A small gear motor sets the brake of an exercise machine by winding a 1.5 mm rope. It needs a support on the front face of an 80 mm square steel post. Measured from that face and the post's centre plane, the motor's four M4 threads lie 20 and 98 mm out, at 12 and 26 mm to the left, and open downward. The rope drops on the centre plane, 41 mm out. Round it, a return spring pushes up against the support through a plastic seat, whose spigot is 7.7 mm in diameter and 3 mm long. Allow 100 N of rope pull. A belt runs 42 mm to the right of the centre plane. The yearly need is 2,000.

The support has to hold motor, rope and spring in line, and bend so little that the brake setting stays put. A flat steel plate welded to the post by its rear edge does this: S235, laser cut, 4 mm thick.

It is 110 mm long, which takes in the far screws at 98 mm, and 66 mm wide, which leaves 9 mm to the belt. The two free corners are rounded to 6 mm.

With 100 N at 41 mm, the moment is 4.1 N·m. On a section of 66 x 4² / 6 = 176 mm³ that is 23 MPa, and the plate sinks by about 0.03 mm at the rope.

Four 4.5 mm holes take the M4 screws from below. One 8 mm hole on the centre plane does two jobs: it lets the rope through and locates the spigot of the spring seat, which is shorter than the plate is thick.

The part in OpenSCAD (millimetres):

```openscad
// Motor shelf.

$fn = 96;

POST_W = 80;
POST_Y = -15;
POST_FRONT = POST_Y + POST_W / 2;
CABLE_Y = 66;
SHELF_L = 110;
SHELF_W = 66;
SHELF_T = 4;
MOTOR_SCREWS = [for (x = [-26, -12], y = [20, 98]) [x, y]];

CORNER_R = 6;
SCREW_D = 4.5;
CABLE_D = 8;

module shelf_outline() {
    hull() {
        translate([-SHELF_W / 2, 0])
            square([SHELF_W, SHELF_L - CORNER_R]);
        for (side = [-1, 1])
            translate([side * (SHELF_W / 2 - CORNER_R), SHELF_L - CORNER_R])
                circle(r = CORNER_R);
    }
}

linear_extrude(height = SHELF_T)
    difference() {
        shelf_outline();
        for (p = MOTOR_SCREWS)
            translate(p)
                circle(d = SCREW_D);
        translate([0, CABLE_Y - POST_FRONT])
            circle(d = CABLE_D);
    }
```
